Nearly every pivot on a low-speed shuttle works the same way: wishbones, swing arm, dampers, brake pedal and bumper all turn on a bush held by an M10 bolt. This part ties the bolt to the frame or the swing arm.

- The bush's steel core is 44 mm long. It must slip in and then be clamped endwise.
- The eye round the bush is 30 mm across and 40 mm long. It swings up to 18 degrees.
- The bolt's axis lies 30 mm from the mounting face.
- Mounting faces are steel tubes, 30 to 45 mm wide.
- Worst load, at a wishbone in a hard stop: 4.2 kN across the bolt, parallel to the mounting face, with 1.9 kN along it.
- Exposed to road spray.
- 1,900 a year.

Two separate lugs would have to be jigged at every pivot. A U bent from one strip keeps its own gap, so I laser-cut 4 mm mild steel and bend it twice.

The gap is 44.4 mm: the 44 mm core slips in, and the bolt pulls the legs onto it. Each leg is 36 mm wide and 46 mm high, with its top corners rounded by 14 mm. The floor stays 11 mm clear of the eye. The 10.2 mm holes are drilled in line after bending, since holes cut in the flat would depend on both bends.

At the legs' roots, 4.2 kN x 26 mm on 1,728 mm³ makes 63 MPa. The end thrust gives each clamped leg 950 N x 13 mm on 96 mm³, another 129 MPa. The sum, 192 MPa, stays below 235.

The second bend needs a gooseneck punch to clear the first leg. The finished fork is welded to its tube, then painted with it against the road spray.

The part in CadQuery (millimetres):

```python
"""Fork."""

import cadquery as cq

FORK = 44.4
FORK_T = 4
FORK_EYE = 30

# The section of a bent U, base on 0, inside radius FORK_T
inside = (
    cq.Workplane("XY", origin=(0, 0, FORK_T))
    .box(40, FORK, FORK_EYE + 16, centered=(True, True, False))
    .edges("|X and <Z")
    .fillet(FORK_T)
)
eye = cq.Workplane("XZ", origin=(0, 0, FORK_EYE)).circle(10.2 / 2).extrude(40, both=True)

result = (
    cq.Workplane("XY")
    .box(36, FORK + 2 * FORK_T, FORK_EYE + 16, centered=(True, True, False))
    .edges("|X and <Z")
    .fillet(2 * FORK_T)
    .edges("|Y and >Z")
    .fillet(14)
    .cut(inside)
    .cut(eye)
)
```
